A touch panel shows one large seven-segment digit, lit by lamps on a board 5.4 mm below the panel's underside; this part spreads their light and fills the panel's slots. The panel is 1.4 mm thick. Its slots are 1.6 mm wide with round ends, 11.6 mm long across and 12.6 mm long upright, on the lines of a figure 15 mm wide and 32 mm high. Below the part, a reflector block needs at least 3.5 mm of depth and must stay 0.3 mm off the board. The opening round both is 22.3 x 39.3 mm, centred on the figure. The finger wipes over the slots, so they should feel closed. Yearly need: 20,000.

Seven loose light bars would each need placing and gluing. Here they stand on one common plate, so a single opal PC moulding fills all the slots at once.

The bars are 1.4 mm wide, which leaves 0.1 mm a side in the slots, and 1.4 mm high, so they end flush with the panel. One degree of taper lets them leave the mould and leads them into the slots.

The plate is 22 x 39 mm with 2 mm corners. It reaches 2.8 mm beyond the outer bars, which gives a land for the adhesive under the panel. At 1.2 mm thick it leaves 3.9 mm for the reflector and its gap to the board is kept. A continuous plate lets a little light cross from one segment to the next; keeping it thin limits that.

The part in FreeCAD (millimetres):

```python
"""Digit diffuser. z = 0 is the table that the unit stands on; the panel's underside is at z = 40.6 (DECK_TOP), and the figure's centre at x = 0, y = -8."""

import math

import FreeCAD as App
import Part
from FreeCAD import Vector

TOP = 42
PANEL = 1.4
DIGIT_Y, DIGIT_WIDTH, DIGIT_HEIGHT, SEGMENT, SEGMENT_GAP = -8, 15, 32, 1.4, 1.8
MASK_PLATE = (22, 39)
DIFFUSER = 1.2
DRAFT = 1
DECK_TOP = TOP - PANEL
SEGMENTS = ([(0, DIGIT_Y + k * DIGIT_HEIGHT / 2, 0, DIGIT_WIDTH) for k in (1, 0, -1)]
            + [(i * DIGIT_WIDTH / 2, DIGIT_Y + k * DIGIT_HEIGHT / 4, 90, DIGIT_HEIGHT / 2) for i in (-1, 1) for k in (1, -1)])  # x, y, way, length


def outline(centres, radius, start):
    """Closed wire of equal arcs about the centres, counterclockwise from the angle start, joined by lines."""
    turn = 2 * math.pi / len(centres)
    arcs = [Part.ArcOfCircle(Part.Circle(centre, Vector(0, 0, 1), radius), start + i * turn, start + (i + 1) * turn)
            for i, centre in enumerate(centres)]
    edges = []
    for arc, following in zip(arcs, arcs[1:] + arcs[:1]):
        edges.append(arc.toShape())
        edges.append(Part.LineSegment(arc.EndPoint, following.StartPoint).toShape())
    return Part.Wire(edges)


def plate(z, inset):
    x, y = MASK_PLATE[0] / 2 - 2, MASK_PLATE[1] / 2 - 2
    centres = [Vector(i * x, DIGIT_Y + k * y, z) for i, k in ((1, 1), (-1, 1), (-1, -1), (1, -1))]
    return outline(centres, 2 - inset, 0)


def slot(length, width, z, inset):
    x = (length - width) / 2
    return outline([Vector(x, 0, z), Vector(-x, 0, z)], width / 2 - inset, -math.pi / 2)


def segments(width):
    slope = math.tan(math.radians(DRAFT))
    bars = []
    for x, y, way, length in SEGMENTS:
        overall = length - 2 * SEGMENT_GAP
        bar = Part.makeLoft([slot(overall, width, 0, 0), slot(overall, width, PANEL, PANEL * slope)], True, True)
        bar.Placement = App.Placement(Vector(x, y, DECK_TOP), App.Rotation(Vector(0, 0, 1), way))
        bars.append(bar)
    return bars


diffuser = Part.makeLoft([plate(DECK_TOP - DIFFUSER, DIFFUSER * math.tan(math.radians(DRAFT))),
                          plate(DECK_TOP, 0)], True, True)
diffuser = diffuser.multiFuse(segments(SEGMENT)).removeSplitter()

result = diffuser
Part.show(result)
```
